Between a transformer's coil and each outer leg of its core we need an insulating piece, at up to 415 V. It should give a long surface path from the coil to the earthed steel.

Measure from the coil's middle. The bobbin's flanges end 38.8 mm to the side, and their outer faces are 28.9 mm above and below. Their side edges are straight for 34 mm to front and rear. The coil reaches 37.4 mm and may bulge further. The leg's face is at 40.0 mm, the yokes' faces are 30.0 mm above and below, and the core is 41 mm deep. Two rails cross the upper flange, 21 to 28 mm to front and rear. They stand on it as far as 34.2 mm out, then reach on to 38.4 mm with 1.2 mm of room beneath.

The piece goes onto the bobbin from the side, before the core. The upper yoke must then seat on the legs, steel on steel. Windings average up to 120 °C, and plastics here must be V0. At two per unit, that is 20,000 a year.

Only 1.2 mm lies between flange and leg, and 1.1 mm between flange and yoke, so this is a thin open channel that slips over both flanges. It is injection moulded in glass-filled PA6 V0. The channel is open to one side, so two mould halves form it without slides.

- **Wall:** 0.9 mm thick. Its inside stands at 39.0 mm, which leaves the coil 1.6 mm to bulge.
- **Height:** 59.6 mm in a 60 mm window. If it were taller than the window, the yoke would rest on plastic and leave an air gap in the core.
- **Lips:** 4.6 mm long, 0.9 mm thick at the root. They cover 4.4 mm of each flange, so a surface path from the coil must run back under them before it reaches the yoke. The upper ones pass under the rails' ends with 0.3 mm to spare and stop 0.2 mm short of where the rails stand on the flange.
- **Length:** 62 mm, so it stands 10.5 mm beyond the core at front and rear.

The lips' free corners are cut off by 3.5 mm.

CAD program (OpenSCAD, mm):

```openscad
// Window insulator. A channel over both flanges; x = 0 is the inside of its wall.

$fn = 96;

DRAFT = 0.5;
BLEND = 0.6;
LEAN = tan(DRAFT);
BOBBIN_H = 57.8;
FLANGE_Z = BOBBIN_H / 2;
COVER_L = 62;
COVER_T = 0.9;
COVER_LIP = 4.6;
COVER_LIP_T = 0.9;
COVER_MITRE = 3.5;

lean = COVER_LIP * LEAN;
outside = FLANGE_Z + COVER_LIP_T;
eps = 0.01;

// Upper half of the channel's section, x across and z up
module half_section() {
    blend = [for (i = [0 : $fn / 4])
        let (a = i * 360 / $fn)
        [COVER_T - BLEND + BLEND * cos(a), outside - BLEND + BLEND * sin(a)]];
    polygon(concat(
        [[0, 0], [COVER_T, 0]],
        blend,
        [[0, outside], [-COVER_LIP, outside - lean],
         [-COVER_LIP, FLANGE_Z + lean], [0, FLANGE_Z]]
    ));
}

// Cuts the free corner of both lips at the +y end
module mitre() {
    linear_extrude(2 * outside + 2, center = true)
        polygon([
            [-COVER_LIP - eps, COVER_L / 2 - COVER_MITRE - eps],
            [-COVER_LIP + COVER_MITRE + eps, COVER_L / 2 + eps],
            [-COVER_LIP - eps, COVER_L / 2 + eps]
        ]);
}

module cover() {
    difference() {
        rotate([90, 0, 0])
            linear_extrude(COVER_L, center = true)
                union() {
                    half_section();
                    mirror([0, 1]) half_section();
                }
        mitre();
        mirror([0, 1, 0]) mitre();
    }
}

cover();
```
